A picker on a moulding press swivels by hand for mould changes. This piece lies between its fixed pedestal and the turning post, ends the turn and gives the working position.

Datum: the swivel axis, angles counter-clockwise from above.
- Below: pedestal top, 102 mm across, with three M6 threads on radius 38 at 135°, 225° and 315°.
- Through it: the post, 49.94 mm, guided by the pedestal's bore alone.
- On it: the post's flange, 102 mm across, sliding on grease and clamped with about 4 kN.
- An 8 mm stop pin hangs 6.5 mm below the flange on radius 40. It must travel from 0° to 90° and no further.
- A 7.94 mm index pin drops 7 mm below the flange on radius 60 at 205°. Play along the turn: under 0.1 mm.
- Someone may push with 100 N, 600 mm from the axis.
- 600 a year, in oil mist.

Everything here is a flat outline with holes, so it is cut from 8 mm S235 plate and zinc plated. Eight millimetres lets both pins engage without touching the pedestal.

The stop slot is 8.4 mm wide on radius 40. The 100 N push gives 60 N m, or 1,500 N on the stop pin: about 30 MPa on the slot's end, which mild steel carries.

The index slot is milled, because it sets the position. It is 8 mm wide along the turn, leaving 0.06 mm of play, but 8.8 mm long along the radius, so an error in the pin's radius can't jam it. An ear reaching to radius 72 leaves 7.6 mm of metal outside it.

The bore is 50.6 mm, clear of the post, so that it doesn't fight the pedestal's bore. The three screw holes are countersunk, because the flange slides over them.

The part in FreeCAD (millimetres):

```python
"""Index ring."""

import math
import FreeCAD as App
import Part
from FreeCAD import Vector

Z = Vector(0, 0, 1)
SWIVEL = 90
RING_D = 104
RING_T = 8
POST_D = 50
RING_SCREWS = [(38, a) for a in (135, 225, 315)]  # radius, angle
STOP_PIN_R = 40
STOP_PIN_D = 8
INDEX_AT = (60, 205)
INDEX_D = 8
INDEX_FLOAT = 0.8
CLEAR = {3: 3.4, 4: 4.5, 5: 5.5, 6: 6.6, 8: 9, 10: 11}


def polar(radius, angle, z=0):
    return Vector(radius * math.cos(math.radians(angle)), radius * math.sin(math.radians(angle)), z)


def plate(curves):
    """A closed profile at z = 0, extruded to the thickness of the ring."""
    return Part.Face(Part.Wire([c.toShape() for c in curves])).extrude(Z * RING_T)


def index_outline():
    """The ring's outer profile, with the index lug along +x."""
    r, lug_r, fillet_r = RING_D / 2, 12, 5
    lug_x = INDEX_AT[0]
    # the fillets touch the ring at +-phi and the sides of the lug at x
    phi = math.degrees(math.asin((lug_r + fillet_r) / (r + fillet_r)))
    x = polar(r + fillet_r, phi).x
    mid = 225 + phi / 2
    return [
        Part.Arc(polar(r, phi), Vector(-r, 0, 0), polar(r, -phi)),
        Part.Arc(polar(r, -phi), polar(r + fillet_r, -phi) + polar(fillet_r, -mid), Vector(x, -lug_r, 0)),
        Part.LineSegment(Vector(x, -lug_r, 0), Vector(lug_x, -lug_r, 0)),
        Part.Arc(Vector(lug_x, -lug_r, 0), Vector(lug_x + lug_r, 0, 0), Vector(lug_x, lug_r, 0)),
        Part.LineSegment(Vector(lug_x, lug_r, 0), Vector(x, lug_r, 0)),
        Part.Arc(Vector(x, lug_r, 0), polar(r + fillet_r, phi) + polar(fillet_r, mid), polar(r, phi)),
    ]


ring = plate(index_outline()).rotated(Vector(0, 0, 0), Z, INDEX_AT[1])
cuts = [Part.makeCylinder((POST_D + 0.6) / 2, RING_T)]

# the stop pin runs in this slot
w = (STOP_PIN_D + 0.4) / 2
inner, outer = STOP_PIN_R - w, STOP_PIN_R + w
cuts.append(plate([
    Part.Arc(polar(outer, 0), polar(outer, SWIVEL / 2), polar(outer, SWIVEL)),
    Part.Arc(polar(outer, SWIVEL), polar(STOP_PIN_R, SWIVEL) + polar(w, SWIVEL + 90), polar(inner, SWIVEL)),
    Part.Arc(polar(inner, SWIVEL), polar(inner, SWIVEL / 2), polar(inner, 0)),
    Part.Arc(polar(inner, 0), polar(STOP_PIN_R, 0) + polar(w, -90), polar(outer, 0)),
]))

# close on the index pin in the way of the turn, free along the radius
at = polar(*INDEX_AT)
along = polar(INDEX_FLOAT / 2, INDEX_AT[1])
side = polar(INDEX_D / 2, INDEX_AT[1] + 90)
tip = polar((INDEX_FLOAT + INDEX_D) / 2, INDEX_AT[1])
cuts.append(plate([
    Part.Arc(at + along - side, at + tip, at + along + side),
    Part.LineSegment(at + along + side, at - along + side),
    Part.Arc(at - along + side, at - tip, at - along - side),
    Part.LineSegment(at - along - side, at + along - side),
]))

sink_d, sink_depth = 13.9, 3.7
for radius, angle in RING_SCREWS:
    cuts.append(Part.makeCylinder(CLEAR[6] / 2, RING_T, polar(radius, angle)))
    cuts.append(Part.makeCone(sink_d / 2 - sink_depth, sink_d / 2, sink_depth, polar(radius, angle, RING_T - sink_depth)))

result = ring
for tool in cuts:
    result = result.cut(tool)
Part.show(result)
```
